When a 450 kg cleaning machine travels by van, its front end is held down by a strap on each side. This part is what the strap goes through.
- Heights are from the floor. It fixes to the flat, upright outer face of a frame rail. The rail runs from 252 to 292 mm, but its corners are rounded to 6 mm, so the face is flat from 258 to 286.
- A body skirt outside it hides everything above 198 mm, and the crew must be able to thread the strap below that.
- Strap: 25 mm wide, pulling straight down. The wheels are chocked.
- Load: one g upward on the whole machine, shared by two, so 2,200 N each.
- Keep at least 80 mm off the floor.
- Needed: 600 a year, in a wet place.

The eye has to hang well below its fixing, so a long U of round bar does the job in one piece, with no plate to drill or edge to cut the strap. It is bent from 10 mm S235 rod, welded to the rail and coated with the frame.

The legs overlap the rail by 30 mm and touch its flat face for 24 of them, which gives the welds their length. The bottom of the U is at 90 mm, so about 100 mm of the opening shows below the skirt. The legs close from 60 mm apart at the top to 44 at the bottom, which leaves 34 mm inside; the 25 mm strap curls a little in the round bottom.

Taken as a simple beam over those 44 mm, the bottom sees 1,100 × 15.75 = 17,300 N mm, or 176 MPa against a yield of 235. The legs carry only 14 MPa in tension. Long legs like these are weak against a slanted pull, so the straps must go straight down.

The part in CadQuery (millimetres):

```python
"""Tie-down loop."""

import math

import cadquery as cq

TIE_LOOP, TIE_LOOP_R, TIE_LOOP_D = [(-30, 0, 282), (-22, 0, 95), (22, 0, 95), (30, 0, 282)], 21, 10
points = TIE_LOOP
radius = TIE_LOOP_R
d = TIE_LOOP_D

(x0, _, z0), (x1, _, z1), (x2, _, z2), (x3, _, z3) = points

# the legs mirror each other, so both bends turn through the same angle
turn = math.atan2(z0 - z1, x1 - x0)
setback = radius * math.tan(turn / 2)
dx, dz = setback * math.cos(turn), setback * math.sin(turn)

path = (
    cq.Workplane("XZ")
    .moveTo(x0, z0)
    .lineTo(x1 - dx, z1 + dz)
    .tangentArcPoint((x1 + setback, z1), relative=False)
    .lineTo(x2 - setback, z2)
    .tangentArcPoint((x2 + dx, z2 + dz), relative=False)
    .lineTo(x3, z3)
)

rod = (
    cq.Workplane(cq.Plane(origin=points[0], xDir=(0, 1, 0), normal=(x1 - x0, 0, z1 - z0)))
    .circle(d / 2)
    .sweep(path)
)

result = rod
```
